The housing is the middle of an 80 mm square servo motor: it holds the stator, joins the two end shields 130 mm apart and passes the motor's heat to the air and the front flange. Measured from its front face and the motor axis, the flange's 72.98 mm spigot enters 4.5 mm, a 74.09 mm steel stator 90 mm long must stop at 22.5 mm, and the rear shield's 73.98 mm spigot enters 4.5 mm from behind. At each end four M4 screws enter 8.5 mm at (35, 21) and its quarter turns, and a 4 mm pin at 75 mm, on top, sets the stator's angle. M6 bolts with 10 mm heads must pass along the outside, on a 90 mm circle at 45 degrees. The stator must stay tight at 12 N m and 100 °C; we need 4,000 a year.

The bore must be straight and the wall thin, so casting draft is out. I use an extrusion in 6063-T6, which also conducts heat well.

One 74 mm bore runs from the rear face to the stator's stop, so stator and rear shield share a centre line. In front it narrows to 73 mm, and that 0.5 mm step is the stop. The stator is 0.09 mm tight. Warming the housing by 120 K opens the bore by 0.2 mm, enough to drop it in. At 100 °C about 0.025 mm of grip remains.

The corners are hollowed to a 5.5 mm radius round each bolt axis, which clears the heads by 0.5 mm and leaves a 2.5 mm wall. The flats leave 3 mm. Each M4 hole has 11 mm of thread, beyond the screw's 8.5. The pin's hole is 3.98 mm, a press fit. Two shallow grooves run along each side of every flat.

The part in CadQuery (millimetres):

```python
"""Housing. Its z runs rearward from the front face, and -y is up."""

import math
import cadquery as cq

FRAME = 80
FLANGE_T = 8
BOLT_CIRCLE = 90
BOLT_ROOM = 5.5
TIE_AT = (35, 21)
HOUSING_L = 130
GROOVES, SHOULDER_R = ((15.5, 18.3, 1.8), (20.8, 22.8, 1.2)), 2  # from, to, depth; on each side of each flat
LEAD_IN = 0.5
FRONT_PILOT_D = 73
PORT_DEPTH = 11
STATOR_D = 74
STACK_AT = 30.5
PIN_SEAT = 3.98
STATOR_PIN_AT = 83
HOUSING_AT = FLANGE_T
VALLEY = BOLT_CIRCLE / 2 * math.cos(math.pi / 4)


def quarters(x, y):
    return [(x, y), (-y, x), (-x, -y), (y, -x)]


def all_round(quarter):
    """Corners (x, y, radius) of one quarter, repeated at quarter turns."""
    return [(*quarters(x, y)[k], r) for k in range(4) for x, y, r in quarter]


def housing_corners():
    """The extruded outline: four grooved flats, hollowed at the corners for the mounting bolts."""
    top, side = FRAME / 2, VALLEY - BOLT_ROOM
    half = [c for a, b, deep in GROOVES for c in ((top, a, 0.5), (top - deep, a + 0.2, 0.5), (top - deep, b - 0.2, 0.5), (top, b, 0.5))] + [(top, side, SHOULDER_R)]
    quarter = half + [(side, side, BOLT_ROOM)] + [(y, x, r) for x, y, r in reversed(half)]
    return all_round(quarter)


def housing_bore():
    front, rear, shoulder = FRONT_PILOT_D / 2, STATOR_D / 2, STACK_AT - HOUSING_AT
    return [(front + LEAD_IN, 0), (front, LEAD_IN), (front, shoulder), (rear, shoulder), (rear, HOUSING_L - LEAD_IN), (rear + LEAD_IN, HOUSING_L)]


corners = housing_corners()
body = cq.Workplane("XY").polyline([c[:2] for c in corners]).close().extrude(HOUSING_L)
for radius in sorted({c[2] for c in corners}):
    spots = [c[:2] for c in corners if c[2] == radius]
    body = (
        body.edges("|Z")
        .filter(lambda e: any(math.dist((e.Center().x, e.Center().y), s) < 1e-4 for s in spots))
        .fillet(radius)
    )

bore = (
    cq.Workplane("XZ")
    .polyline([(0, 0), *housing_bore(), (0, HOUSING_L)])
    .close()
    .revolve(360, (0, 0), (0, 1))
)
body = body.cut(bore)

for z, way in ((0, 1), (HOUSING_L, -1)):
    ports = cq.Workplane("XY", origin=(0, 0, z)).pushPoints(quarters(*TIE_AT))
    body = body.cut(ports.circle(4 / 2).extrude(way * PORT_DEPTH))
    body = body.cut(ports.circle(3.3 / 2).extrude(way * (PORT_DEPTH + 2)))

# for the stator's pin, under the nameplate
pin_seat = cq.Workplane("XZ").center(0, STATOR_PIN_AT - HOUSING_AT).circle(PIN_SEAT / 2).extrude(FRAME)

result = body.cut(pin_seat)
```
